Please design the base plate of a small two-wheeled robot. Datum: its underside above mid-axle, x to the tail; every y is mirrored.

- Gearboxes, 18.7 wide, x -11.2 to 26, centred on y 38.8, press against the underside. Plates 3 x 12, with heads 18 long on top, hang through beside them at x 20.6, y 27.95 and 49.65. Nuts inboard of the inner plates rise 0.35 above the datum.
- Round motor covers, 22.2 across, follow behind, almost touching.
- Tyres: 66 across, inner faces at y 55.
- M3: standoffs (-49.2, 54.8), (41, 44), (127, 27.5); caster (117, 20); camera (-75, 7.2); boards (-35.6, 43.3), (-60.6, 24.3).
- M2.5: computer (70.5, 45), (119.5, 45), (70.5, 13).
- Ribbons, 8 wide, rise at (-5.5, 21.7).

Load: 16 N between axle and caster. Teachers add sensors. Indoors, 35 °C; 50 yearly.

Fifty a year rules out tooling, so the plate is printed in PLA, 3 thick, with its flat top on the bed. Lugs, pockets and countersinks then belong on the underside.

The body is 100 wide and clears each tyre by 5. Ahead of the tyres it widens to 151, which takes the front standoffs and slots for added sensors.

The inner hanging plates get slots with 0.2 play all round and a lead-in; the outer ones get notches, open at the plate's edge. Two lugs behind each gearbox, 0.1 off it, set it lengthwise for its screws. A 0.6 deep pocket clears the upper nut.

At (41, 44) a normal screw head would hit the motor cover, so those holes are countersunk, as are the front pair.

The openings leave 70 of width at the weakest section between axle and caster. With 16 N at mid-span, 16 x 117 / 4 / 105 mm³ gives 4.5 MPa. The spare holes, slots and windows take later sensors. The holes at (47, 45), (57, 45) and (61, 37.5) are the exception: a nut or normal screw head below them would hit the motor cover, so they take only fasteners that end flush with the underside.

The part in build123d (millimetres):

```python
"""Lower deck."""

import math
from build123d import *

BOX_W = 18.7
DECK_T = 3
DECK_W, WING_W, WING_X, NOSE_L = 100, 151, -45, 33.5
TAIL_X, TAIL_SIDE_X, TAIL_R = 134.5, 127, 9
M3_HOLE = 3.4
M25_HOLE = 2.9
WING_HOLE_AT, WING_HOLE_STEP, WING_ANGLE = (-63.2, 53.7), 7, 63
WING_SLOT_AT, WING_SLOT = (-58, 51), (30, 3.2)
NOSE_SLOT_X, NOSE_SLOT = -65.7, (64, 3)
BIG_HOLE_X, BIG_HOLE_D = -49.5, 20
FRONT_WINDOWS_AT, REAR_WINDOWS_AT, WINDOW, WINDOW_STEP = (-45.2, 33), (85.5, 39.5), (9, 5), 8
CROSS_Y, CROSS_LONG, CROSS_SHORT = 21.7, (21, 6.6), (7, 14.4)
BOARD_SLOT_Y, BOARD_SLOT = 17.5, (12, 3)
SPARE_HOLES = [(-52.5, 48.2, 3), (-60.6, 24.3, 3.8), (-35.6, 43.3, 3.4), (-29.2, 40.4, 3.6), (-23, 24.3, 3.8), (-17.2, 33.4, 5),
               (30.6, 14.2, 4.5), (47, 45, 3), (57, 45, 3), (61, 37.5, 4), (104.5, 15, 3.4), (128.5, 15, 3.4)]
WING_STANDOFF_AT, MIDDLE_STANDOFF_AT, REAR_STANDOFF_AT = (-49.2, 54.8), (41, 44), (127, 27.5)  # the computer's USB-C power plug, up to 12.35 wide, passes beside the rear one
SINK_HEAD_D = 6.8  # ISO 10642 M3
MOTOR_Y = 38.8
BOX_END = 26
MOUNT_X = 20.6
HOLDER_T = 3
HOLDER_W = 12
HOLDER_YS = [MOTOR_Y + side * (BOX_W + HOLDER_T) / 2 for side in (-1, 1)]
SLOT_PLAY, LEAD_IN = 0.2, 0.6
LUG, LUG_Y, LUG_PLAY = (2.4, 2.4, 2.1), 7.7, 0.1  # two behind each gearbox put its holes in line with the holders'
CASTER_X = 117
CASTER_PITCH = 40
CAMERA_SCREW_AT = (-75, 7.2)
PI_HOLE_IN = 3.5
PI_HOLES = (58, 49)
PI_CORNER = (123, -48.5)
PI_HOLES_AT = [(PI_CORNER[0] - PI_HOLE_IN - a, PI_CORNER[1] + PI_HOLE_IN + b) for a in (0, PI_HOLES[1]) for b in (0, PI_HOLES[0])]
CUT = Mode.SUBTRACT
STANDING = (Align.CENTER, Align.CENTER, Align.MIN)


def block(xs, ys, zs, mode=Mode.ADD):
    """A box between two values on each axis."""
    with Locations((min(xs), min(ys), min(zs))):
        Box(*(abs(b - a) for a, b in (xs, ys, zs)), align=Align.MIN, mode=mode)


def about(middle, width):
    return middle - width / 2, middle + width / 2


def polar(r, angle):
    return r * math.cos(math.radians(angle)), r * math.sin(math.radians(angle))


def both(*places):
    return [(x, side * y) for x, y in places for side in (-1, 1)]


def deck_outline(upper):
    """The outline and the openings. The robot's upper deck shares them (upper=True); this part is the lower one."""
    with BuildSketch() as deck:
        with BuildLine():
            tail = ThreePointArc((TAIL_SIDE_X, -DECK_W / 2), (TAIL_X, 0), (TAIL_SIDE_X, DECK_W / 2))
            Polyline(tail @ 1, (WING_X, DECK_W / 2), (WING_X, -DECK_W / 2), tail @ 0)
        make_face()
        fillet(deck.vertices().filter_by_position(Axis.X, TAIL_SIDE_X - 1, TAIL_SIDE_X + 1), TAIL_R)
        with Locations((WING_X, 0)):
            nose = Ellipse(WING_W / 2, NOSE_L, rotation=90, mode=Mode.PRIVATE)
        add(split(nose, Plane.YZ.offset(WING_X), Keep.BOTTOM, mode=Mode.PRIVATE))
        fillet(deck.vertices().filter_by_position(Axis.X, WING_X - 0.1, WING_X + 0.1), 1)
        with Locations((NOSE_SLOT_X, 0)):
            SlotOverall(*NOSE_SLOT, rotation=90, mode=CUT)
        with Locations((BIG_HOLE_X, 0)):
            Circle(BIG_HOLE_D / 2, mode=CUT)
        for x, y, d in [*SPARE_HOLES, *((*at, M3_HOLE) for at in (WING_STANDOFF_AT, MIDDLE_STANDOFF_AT, REAR_STANDOFF_AT, (CASTER_X, CASTER_PITCH / 2), CAMERA_SCREW_AT)),
                        *((x, -y, M25_HOLE) for x, y in PI_HOLES_AT[::2])]:
            with Locations(*both((x, y))):
                Circle(d / 2, mode=CUT)
        with Locations(*both(*[(WING_HOLE_AT[0] + dx, WING_HOLE_AT[1] + dy) for dx, dy in (polar(k * WING_HOLE_STEP, WING_ANGLE) for k in (-1, 0, 1))])):
            Circle(1.5, mode=CUT)
        for side in (-1, 1):
            with Locations((WING_SLOT_AT[0], side * WING_SLOT_AT[1])):
                SlotOverall(*WING_SLOT, rotation=side * WING_ANGLE, mode=CUT)
        with Locations(*both(FRONT_WINDOWS_AT)), GridLocations(0, WINDOW_STEP, 1, 3):
            RectangleRounded(*WINDOW, 0.8, mode=CUT)
        with Locations(*both(REAR_WINDOWS_AT)), GridLocations(WINDOW_STEP, 0, 3, 1):
            RectangleRounded(*WINDOW[::-1], 0.8, mode=CUT)
        with Locations(*both((PI_HOLES_AT[2][0], BOARD_SLOT_Y))):
            SlotOverall(*BOARD_SLOT, rotation=90, mode=CUT)
        with Locations(*both(*[(MOUNT_X, y) for y in HOLDER_YS])):
            Rectangle(HOLDER_W + 2 * SLOT_PLAY, HOLDER_T + 2 * SLOT_PLAY, mode=CUT)
        # Only on the upper deck: each cross stops short, and leaves a land for a post.
        land = (CROSS_LONG[0] - CROSS_SHORT[0]) / 2 + 2 if upper else 0
        with Locations(*both((-land / 2, CROSS_Y))):
            RectangleRounded(CROSS_LONG[0] - land, CROSS_LONG[1], 0.8, mode=CUT)
        with Locations(*both((-1 if upper else 0, CROSS_Y))):
            RectangleRounded(CROSS_SHORT[0] - (2 if upper else 0), CROSS_SHORT[1], 0.8, mode=CUT)
    return deck.sketch


with BuildPart() as deck:
    extrude(deck_outline(upper=False), DECK_T, dir=(0, 0, 1))
    with Locations(*both(WING_STANDOFF_AT, MIDDLE_STANDOFF_AT)):  # these standoffs' screws lie flush
        Cone(SINK_HEAD_D / 2, M3_HOLE / 2, (SINK_HEAD_D - M3_HOLE) / 2, align=STANDING, mode=CUT)
    for side in (-1, 1):
        block(about(MOUNT_X, 8), (side * (HOLDER_YS[0] - 6), side * HOLDER_YS[0]), (0, 0.6), CUT)  # room for the upper motor nut
        with BuildSketch(Plane.XY.offset(DECK_T - LEAD_IN)):  # the mouth of the inner holder's slot
            with Locations((MOUNT_X, side * HOLDER_YS[0])):
                Rectangle(HOLDER_W + 2 * SLOT_PLAY, HOLDER_T + 2 * SLOT_PLAY)
        extrude(amount=LEAD_IN, taper=-35, mode=CUT)
    with Locations(*both(*[(BOX_END + LUG_PLAY, y) for y in about(MOTOR_Y, 2 * LUG_Y)])):
        Box(*LUG, align=(Align.MIN, Align.CENTER, Align.MAX))
    chamfer(deck.edges().group_by(Axis.Z)[0].group_by(Axis.X)[0], LEAD_IN)

result = deck.part
```
